Users must be able to identify a small air cylinder after it has been bolted into a machine, so it carries a label.

- It goes on a flat anodised aluminium face, 18 mm wide and 28 mm long.
- Measured from the lower end of that face, a set screw hole is centred at 25 mm. With its countersink it is 4.4 mm across, and it must stay uncovered.
- The text, which is printed later, needs at least 9 × 14 mm.
- The face sees handling, traces of grease and 0 to 50 °C.
- It must stay on for the life of the cylinder without screws or rivets, because the wall behind it holds pressure.
- 20,000 are needed a year.

The free length ends at 25 − 2.2 = 22.8 mm, where the countersink begins. A label of 10 × 16 mm gives the text its room and can sit well clear of that hole and of the face's edges.

Polyester film stands grease and handling better than paper. At 0.1 mm thick with an adhesive back, it needs no recess or hole in the pressure wall. The corners are rounded to 0.5 mm, since sharp ones lift first. A steel-rule die cuts this outline from the roll in one stroke, and such a die costs little for a plain rectangle.

The model, in CadQuery:

```python
"""Label."""

import cadquery as cq

LABEL_W, LABEL_H, LABEL_T, LABEL_R = 10, 16, 0.1, 0.5

result = (
    cq.Workplane("XY")
    .box(LABEL_W, LABEL_H, LABEL_T, centered=(True, True, False))
    .edges("|Z")
    .fillet(LABEL_R)
)
```
